- Carries one M8 socket on the outside of a rotary table's base and leads its wires through the wall.
- Base: a round body 157 mm across with a flat 71 mm from its axis. The flat is 67 mm long; beyond it the wall curves away.
- Datum: a point on the flat; x along it, z out from it. Toward −x the flat ends at x −34.5 for one of a table's two blocks and at x −22.5 for the other.
- In the flat: two M2 threads, 4 deep, at x −4, 6.2 mm either side. A wire hole centred at x −14, up to 12.8 mm across and up to 3 mm off the middle, must be covered.
- Socket: M8 x 0.5, thread 6 mm long, collar 11 mm, wires already on. With its plug it sticks out 47 mm, roughly along the flat toward −x, and should keep close to the base.
- Hand force on the plug only.
- 80 a year, two per table.

Wires must turn from the socket into the wall within a small depth, so the block is milled from 6061 with a pocket in its back. The pocket is 14 x 8 mm and 11 deep under a 2.5 mm skin. The socket's bore breaks into it, thinning the skin to 1 mm at the bore's inner end, and it lies over the wire hole.

The block is 13.5 mm thick and 19 mm wide, which covers the largest wire hole. Its far end is round.

The socket's face is tilted so the plug veers 15° in toward the base, where the wall curves away. Over 47 mm this brings the cable's end 12 mm closer in. The outer face near the socket is cut at the same 15°.

Both M2 screws sit at the end away from the socket, clear of the pocket. Their heads are sunk, and 14 mm screws reach 3.2 mm into the base.

The model, in build123d:

```python
"""Connector block."""

from types import SimpleNamespace as Sizes
from build123d import *

CLEAR = {2: 2.4, 2.5: 2.9, 3: 3.4, 4: 4.5, 5: 5.5, 6: 6.6}  # ISO 273
SINK = {2: 4.3, 2.5: 5, 3: 6, 4: 8, 5: 9.5, 6: 11}
M8 = Sizes(d=8, pitch=0.5, collar=11, tail=6, neck=15, plug=32, boot=8)  # IEC 61076-2-104
BLOCK_T, BLOCK_R, BLOCK_L, BLOCK_VEER, BLOCK_PORT, BLOCK_BOLT, BLOCK_FACET = 13.5, 9.5, 30, 15, 6.3, (-4, 6.2), -27
BLOCK_WAY, BLOCK_POCKET, BLOCK_SEAT = -14, (14, 8, 11), 10.8
DOWN = (Align.CENTER, Align.CENTER, Align.MAX)
CUT = Mode.SUBTRACT
FACING = {"+z": (0, 0, 0), "-z": (180, 0, 0), "+x": (0, 90, 0), "-x": (0, -90, 0), "+y": (-90, 0, 0), "-y": (90, 0, 0)}


def spots(points, facing="+z"):
    """Places on a face, each with its z pointing out of the metal."""
    return [Location(point, FACING[facing]) for point in points]


def sunk(places, depth):
    return [place * Pos(0, 0, -depth) for place in places]


def drilled(places, diameter, depth):
    with Locations(*places):
        Cylinder(diameter / 2, depth, align=DOWN, mode=CUT)


def counterbored(seats, size, below, above):
    drilled(seats, CLEAR[size], below)
    drilled(sunk(seats, -above), SINK[size], above)


def block_spots(z):
    return spots((BLOCK_BOLT[0], side * BLOCK_BOLT[1], z) for side in (-1, 1))


BLOCK_SOCKET = Location((-BLOCK_L, 0, BLOCK_PORT), (0, -90 - BLOCK_VEER, 0))

with BuildPart() as block:
    with BuildSketch():
        SlotCenterPoint((-BLOCK_L, 0), (0, 0), 2 * BLOCK_R)
    extrude(amount=BLOCK_T)
    split(bisect_by=Plane(BLOCK_SOCKET), keep=Keep.BOTTOM)
    split(bisect_by=Plane(Location((BLOCK_FACET, 0, BLOCK_T), (0, -BLOCK_VEER, 0))), keep=Keep.BOTTOM)
    with BuildSketch():
        with Locations((BLOCK_WAY - 2, 0)):
            RectangleRounded(*BLOCK_POCKET[:2], 3.5)
    extrude(amount=BLOCK_POCKET[2], mode=CUT)
    drilled([BLOCK_SOCKET], M8.d, M8.tail + 1)  # M8 x 0.5
    drilled([BLOCK_SOCKET], M8.d - 0.5, M8.tail + 4)
    counterbored(block_spots(BLOCK_SEAT), 2, BLOCK_T, BLOCK_T)

result = block.part
```
